The face of a therapy unit is a clear acrylic sheet, 130 x 90 mm with R14 corners, wiped with disinfectant. This part lies under it, hides the electronics and keeps liquid out. Positions are from the sheet's middle, in mm.

- The sheet drops into a recess of 130.8 x 90.8; inside a ledge, the recess is open over 107 x 71.
- In that opening stands a light mask of 106 x 70, its top level with the ledge. It backs the sheet, and has open cells round the displays, keys and lamps.
- Sheet and part together may fill 1.75 of depth; the sheet takes 1.5.
- Displays to be seen: 24 x 11.5 at (36, 7); 9 x 10.5 at (28.5, -10) and (43.5, -10).
- Lamps to be seen: (-45, 8.5), (-34, 22), (-21, 25), (-8, 22), (6, 17.5), (-19, -25.5), and (-26.5, -13), (-19, -13), (-11.5, -13).
- Touch keys sense a finger through the stack.
- Fingers press with up to 50 N.
- 20,000 a year.

The part must hide, seal and hold the sheet within 0.25 mm, so it is a black PET film with adhesive on both faces, die-cut in one stroke. PET does not conduct, so the touch keys work through it and need no openings of their own.

The outline is the sheet's own, 130 x 90 mm with R14 corners. It overlaps the ledge by 11.5 mm at the ends and 9.5 mm along the sides, which gives an unbroken band of adhesive against liquid. The top is sticky all over. The underside is sticky only round the rim, where the ledge is.

Three windows match the displays' faces, with R0.8 corners, and nine 3 mm holes let the lamps through. Everything else stays black. Under a finger the film is only squeezed between the sheet and what backs it, so it needs no stiffness of its own.

The part in CadQuery (millimetres):

```python
"""Panel film. Black film, sticky all over its top and round its underside's rim, that seals the panel into the cover. Displays and lamps shine through its openings."""

import cadquery as cq

PANEL_L = 130
PANEL_W = 90
PANEL_R = 14
FILM_T = 0.25
WINDOWS = {"time": (36, 7, 24, 11.5), "strength": (28.5, -10, 9, 10.5), "speed": (43.5, -10, 9, 10.5)}  # x, y, length, width
LIT_KEYS = [(-45, 8.5), (-34, 22), (-21, 25), (-8, 22), (6, 17.5), (-19, -25.5)]  # lamps in the touch keys for the thumb, the four fingers and start
LAMPS = LIT_KEYS + [(-19 + 7.5 * k, -13) for k in (-1, 0, 1)]
LAMP_D = 3

film = cq.Workplane("XY").rect(PANEL_L, PANEL_W).extrude(FILM_T).edges("|Z").fillet(PANEL_R)

for x, y, length, width in WINDOWS.values():
    window = cq.Workplane("XY").center(x, y).rect(length, width).extrude(FILM_T).edges("|Z").fillet(0.8)
    film = film.cut(window)

lamps = cq.Workplane("XY").pushPoints(LAMPS).circle(LAMP_D / 2).extrude(FILM_T)
film = film.cut(lamps)

result = film
```
